- Holds a vibrating mesh disc that sprays water, and keeps the water behind it.
- Datum: centre of the nozzle's mouth; depth is measured inward.
- Disc: 16 mm across, 0.6 mm thick, 110 kHz. The middle of its back face lies 4.6 mm deep, and it is tilted 15° toward the glass.
- The disc must vibrate freely, and a clogged one must be replaceable.
- Two leads leave the disc's front on one side, at right angles to the tilt, through a 2.6 mm slot in the housing.
- Housing: round pocket, 19 mm across, 7.8 mm deep.
- A screwed ring presses 0.8 mm into the pocket; its bore is 13 mm at that end.
- A wick touches the disc's middle from behind.
- Water with glass cleaner. 120,000 a year.

A hard clamp would damp the disc, and a loose one would leak. Very soft silicone, 30 Shore A, grips the rim on both faces and still lets it move.

The seat is a plain ring, 18.8 mm outside and 7.8 mm deep, with a 13 mm bore. The disc's groove is cut at 15°, so the housing itself can stay straight. The lips cover 1.5 mm of the disc's rim at the sides; the tilt leaves 1.1 mm at the narrowest place, in front of the disc's highest point. At the lowest point of the tilt 1.1 mm of silicone remains behind the disc, and at the highest about 2 mm in front.

The screwed ring shortens the seat by 0.8 mm, about 10 %, which closes both lips. A slot 2.4 mm wide lets the leads out on the dry side only, and lines the tilt up with the housing. The part is compression-moulded; it is soft enough to peel off the core that forms the groove, and to let a disc be changed by hand.

The part in FreeCAD (millimetres):

```python
"""Nozzle seat."""

import FreeCAD as App
import Part
from FreeCAD import Vector

NOZZLE_TILT = 15
NOZZLE_DEPTH = 7.8
DISC_D = 16
DISC_T = 0.6
DISC_Z = -4.6
LEAD_SLOT = 2.4
SEAT_D = 18.8
SEAT_BORE = 13


DISC = App.Placement(Vector(0, 0, DISC_Z), App.Rotation(Vector(1, 0, 0), NOZZLE_TILT))  # in a nozzle, whose y points away from the glass


def make_nozzle_seat():
    """Holds the disc's rim softly on both faces, tilted toward the glass."""
    base = Vector(0, 0, -NOZZLE_DEPTH)
    seat = Part.makeCylinder(SEAT_D / 2, NOZZLE_DEPTH, base)
    seat = seat.cut(Part.makeCylinder(SEAT_BORE / 2, NOZZLE_DEPTH, base))

    disc = Part.makeCylinder(DISC_D / 2, DISC_T)
    disc.Placement = DISC
    seat = seat.cut(disc)

    slot_z = DISC_Z + DISC_T
    slot = Part.makeBox(SEAT_D, LEAD_SLOT, -slot_z, Vector(0, -LEAD_SLOT / 2, slot_z))
    return seat.cut(slot)  # for the leads, on the dry side; they clock the seat


result = make_nozzle_seat()
Part.show(result)
```
